This piece is the torso of a palm-sized poseable toy robot. It carries the neck and four limbs, which the owner clips on and pulls off by hand.

- Neighbours: five 8 mm balls on 4.2 mm stems. Their centres lie in one plane, 12.5 mm from the torso's centre and 72° apart, with the stems pointing outward.
- Each limb has a 10.2 mm wide shoulder that starts 5.2 mm outside its ball's centre.
- Limbs swing out of the plane by at least 80° each way, and twist freely.
- An outstretched leg puts 1.4 N mm on its joint. The joint must hold three times that by friction.
- Pushing in or pulling off takes 20 N at most, and a straight pull below 5 N must not release a ball.
- A limb forced past its stop should come off, not break.
- Indoors, 0 to 40 °C. 200 clippings per joint.
- 25 a year.

Five equal joints at 72° suggest a pentagon with a fork on each side. I print it flat in PETG, so that all ten prongs bend along the layers. A mould would not pay at 25 a year.

The gap is 6.6 mm, so each prong springs 0.7 mm as a ball enters. The floor is 6.3 mm behind the seat, and the prongs taper from 1.8 to 1.45 mm to spread the strain. I estimate 2% at the peak, to be tested.

Seats of 3.82 mm radius keep each prong bent by 0.2 mm. Each presses with about 10 N at a 1.7 mm radius, so at friction 0.25 the joint holds 8.5 N mm, six times the leg's moment.

The prongs reach at most 4 mm above and below the ball centres, so a shoulder 5.2 mm out clears them at 90°. Shallow channels across the jaws let an overforced ball out sideways. Neighbouring prongs meet in notches rounded to 0.5 mm. These are squeezed hardest during clipping.

The part in CadQuery (millimetres):

```python
"""Hub."""

import math
import cadquery as cq

BALL_D = 8
BALL_R = BALL_D / 2
BED = 3.6  # the flat side, printed downward, is this far below the ball centres
GAP = 6.6  # with no ball in it
PRONG_T = 1.8
FORK_W = GAP + 2 * PRONG_T
TIP_R = 0.7
JAW_BACK = 2.1  # the jaw ends this far behind the seat
WAIST_T, WAIST_BACK, ROOT_R = 1.45, 2.7, 1.2
SEAT_HOLE_D = 3.8
THROAT_D = 3  # the hole narrows inward and leaves a seat as wide as a bead
PRELOAD = 0.18  # the seats are this much smaller in radius than a ball: each prong stays bent by 0.2, and friction holds the pose
CENTRE_HOLE_D = 3.6
BLOCK_DEPTH = 6.3  # floor to seat: long enough for the prongs to spring back
BLOCK_LIP = 0.35  # a prong bends by about this as a ball, levered past its stop, leaves by the open side
HUB_FORKS, HUB_REACH, NOTCH_R = 5, 12.5, 0.5  # reach: centre to seat


def fork(depth, lip):
    """Two springy prongs along +x, with the seat at the origin and the floor at -depth."""
    side = [(-depth, GAP / 2), (-WAIST_BACK, FORK_W / 2 - WAIST_T), (-JAW_BACK, GAP / 2), (BALL_D, GAP / 2)]
    mouth = (
        cq.Workplane("XY", origin=(0, 0, -BALL_R))
        .polyline([(x, -y) for x, y in side] + side[::-1])
        .close()
        .extrude(2 * BALL_R)
        .edges("|Z and <X")
        .fillet(ROOT_R)
    )
    # round at the tip, flat on the bed
    profile = (
        cq.Workplane("XZ", origin=(0, FORK_W, 0))
        .moveTo(0, BALL_R)
        .threePointArc((BALL_R, 0), (math.sqrt(BALL_R**2 - BED**2), -BED))
        .lineTo(-2 * depth, -BED)
        .lineTo(-2 * depth, BALL_R)
        .close()
        .extrude(2 * FORK_W)
    )
    p = (
        cq.Workplane("XY", origin=(-depth - ROOT_R, 0, 0))
        .box(BALL_R + depth + ROOT_R, FORK_W, 2 * BALL_R, centered=(False, True, True))
        .cut(mouth)
        .edges("|Z and >X")
        .fillet(TIP_R)
        .intersect(profile)
    )
    for s in (-1, 1):
        p = p.cut(
            cq.Workplane(
                obj=cq.Solid.makeCone(
                    THROAT_D / 2, SEAT_HOLE_D / 2, PRONG_T, cq.Vector(0, s * GAP / 2, 0), cq.Vector(0, s, 0)
                )
            )
        )
    p = p.cut(cq.Workplane("XY").sphere(BALL_R - PRELOAD))  # hollow seats
    # release channels, which also keep the ball off the holes' sagging roofs
    return p.cut(cq.Workplane("XY").cylinder(2 * BALL_D, BALL_R - lip))


notch = FORK_W / 2 / math.sin(math.radians(180 / HUB_FORKS))  # where neighbouring prongs meet
corner_r = (HUB_REACH - BLOCK_DEPTH) / math.cos(math.pi / HUB_FORKS)
corners = [math.pi * (2 * i + 1) / HUB_FORKS for i in range(HUB_FORKS)]
p = (
    cq.Workplane("XY", origin=(0, 0, -BED))
    .polyline([(corner_r * math.cos(a), corner_r * math.sin(a)) for a in corners])
    .close()
    .extrude(BED + BALL_R)
    .faces(">Z")
    .workplane(origin=(0, 0, 0))
    .hole(CENTRE_HOLE_D)
)
arm = fork(BLOCK_DEPTH, BLOCK_LIP).translate((HUB_REACH, 0, 0))
for i in range(HUB_FORKS):
    p = p.union(arm.rotate((0, 0, 0), (0, 0, 1), i * 360 / HUB_FORKS))

result = (
    p.edges("|Z")
    .filter(lambda e: abs(math.hypot(e.Center().x, e.Center().y) - notch) < 0.01)
    .fillet(NOTCH_R)
)
```
